This is the contact that brings current to the piezo rings of an ultrasonic transducer. Each transducer has two, and eight transducers shake the rinse tank of one cleaning machine. That is 320 a year.

In the stack, a ring of piezo ceramic, a contact, a second ring, a second contact and a steel back mass lie on each other. The rings are 38 mm outside, 15 mm inside and 5 mm thick. An insulating sleeve of 14.9 mm runs through rings and contacts. A bolt M10 x 1, tightened with 40 N m, presses the stack together with about 20 kN. The ceramic is brittle, and its whole face must be touched.

The transducers are wired in parallel from one to the next, so the first contact carries all of the 2.7 A, at about 180 V and 40 kHz. Wires of 0.75 and 1.5 mm² are soldered on outside the rings. The contacts stand in dry air under the tank.

Copper conducts and solders well, and it is soft enough to bed itself on the ceramic under 20 kN. On the ring's 957 mm² that is 21 N/mm². I cut the part by laser from 0.5 mm strip, and tumble it, because a burr would press on one point of a brittle ring.

The disc has the ring's own sizes, 38 mm outside and 15 mm inside, so that the whole face is touched. The sleeve of 14.9 mm centres it.

A tag 7 mm wide stands out 11 mm beyond the rim, which brings the soldering iron away from the ceramic. A wire is hooked through its 2.5 mm hole before it is soldered. Beside the hole (7 - 2.5) x 0.5 = 2.25 mm² of copper is left, and 2.7 A makes 1.2 A/mm² there. The tag's corners are rounded by 2 mm.

The model, in build123d:

```python
"""Electrode."""

from build123d import *

STACK_D = 38
STACK_BORE = 15
ELECTRODE_T = 0.5
TAG_HOLE = STACK_D / 2 + 7


def rod(d, z0, z1, places=((0, 0),), plane=Plane.XY, mode=Mode.ADD):
    """Round bosses from z0 to z1 over the plane."""
    with BuildSketch(plane.offset(z0), mode=Mode.PRIVATE) as section:
        with Locations(*places):
            Circle(d / 2)
    extrude(section.sketch, z1 - z0, mode=mode)


def bore(d, z0, z1, places=((0, 0),), plane=Plane.XY):
    rod(d, z0, z1, places, plane, Mode.SUBTRACT)


def block(length, width, z0, z1, places=((0, 0),), radius=0, plane=Plane.XY, mode=Mode.ADD):
    """Rectangular pads from z0 to z1 over the plane."""
    with BuildSketch(plane.offset(z0), mode=Mode.PRIVATE) as section:
        with Locations(*places):
            RectangleRounded(length, width, radius) if radius else Rectangle(length, width)
    extrude(section.sketch, z1 - z0, mode=mode)


with BuildPart() as electrode:
    rod(STACK_D, 0, ELECTRODE_T)
    block(14, 7, 0, ELECTRODE_T, [(STACK_D / 2 + 4, 0)], 2)  # solder tag
    bore(STACK_BORE, 0, ELECTRODE_T)
    bore(2.5, 0, ELECTRODE_T, [(TAG_HOLE, 0)])

result = electrode.part
```
